Needed: 6,000 conductors a year that take 55 A from the left end of a resistor bank across its front to a cable connection on the right. Datum: this conductor's centreline at its left end; x from the bank's middle to the right, y to the rear from the coils' axis.

- Left clamp: 40 mm square, centred at x = -147, y = -48 mm. Right clamp: the same, at x = 196, y = 0, 32.4 mm lower. In each, two M6 bolts stand 20 mm apart in x and in y, and the conductor lies between them along y. Each clamp presses with 4 kN.
- Coils of 80 mm diameter lie along x to ±110 mm, with axes 6 mm above and 88 mm below the datum.
- From x = 127 to 170 mm it passes through a live window: y behind -70.5 mm, height between -23 and -78 mm. Keep 6 mm from its edges.
- Stay behind y = -95 mm in front.

The way across needs turns in three directions, and round rod bends in any of them. I take 6.35 mm mild steel rod, zinc plated. Its 32 mm² carries 55 A at 1.7 A/mm², and it fits easily in the 14 mm between the clamp bolts.

From the left clamp it runs forward to y = -78 mm, well in front of the coils. It then slopes down to a knee at x = -52 mm, 37 mm below the start. From there one long straight rises slightly and draws back to the right-hand clamp, where the last bend turns it to the rear. In the window it passes about 33 mm below the datum, 7 mm under the upper edge and 15 mm behind the front one.

All three bends have a centreline radius of 10 mm, so one tool does them. The left-hand straight is 38 mm long, right up to the clamp's front edge, and the right-hand one is longer, so both clamps grip straight rod.

The part in FreeCAD (millimetres):

```python
"""Lead-out. Brings a left-hand connection across the front to its cable plate; on the right it passes through the live window."""

import math

import FreeCAD as App
import Part
from FreeCAD import Vector

PLATE = 3.04  # terminal plates, cable plates and lead pads, stiff enough to clamp a lead-out
ROD_X = 147
BUSH_H = 20
PAD_Y = -48
CABLE_X = 196
LEAD_D, LEAD_R, LEAD_GRIP = 6.35, 10, 18  # 1/4 inch steel, 32 mm2
LEAD_FRONT_Y, LEAD_KNEE_X, LEAD_KNEE_DROP, LEAD_BACK_Y = -78, -52, 37, -42
CLAMP_H = 2 * PLATE + LEAD_D
LEAD_DROP = BUSH_H + CLAMP_H
LEAD_PATH = [Vector(-ROD_X, PAD_Y + LEAD_GRIP, 0), Vector(-ROD_X, LEAD_FRONT_Y, 0),
             Vector(LEAD_KNEE_X, LEAD_FRONT_Y, -LEAD_KNEE_DROP),
             Vector(CABLE_X, LEAD_BACK_Y, -LEAD_DROP), Vector(CABLE_X, LEAD_GRIP, -LEAD_DROP)]

# straight runs joined by tangent arcs of radius LEAD_R
edges = []
start = LEAD_PATH[0]
for before, corner, after in zip(LEAD_PATH, LEAD_PATH[1:], LEAD_PATH[2:]):
    u = (before - corner).normalize()
    v = (after - corner).normalize()
    half = u.getAngle(v) / 2
    setback = LEAD_R / math.tan(half)
    bisector = (u + v).normalize()
    arc_start = corner + u * setback
    arc_mid = corner + bisector * (LEAD_R / math.sin(half) - LEAD_R)
    arc_end = corner + v * setback
    edges.append(Part.LineSegment(start, arc_start).toShape())
    edges.append(Part.Arc(arc_start, arc_mid, arc_end).toShape())
    start = arc_end
edges.append(Part.LineSegment(start, LEAD_PATH[-1]).toShape())
path = Part.Wire(edges)

profile = Part.Wire([Part.makeCircle(LEAD_D / 2, LEAD_PATH[0], Vector(0, -1, 0))])
lead = path.makePipeShell([profile], True, False)

result = lead
Part.show(result)
```
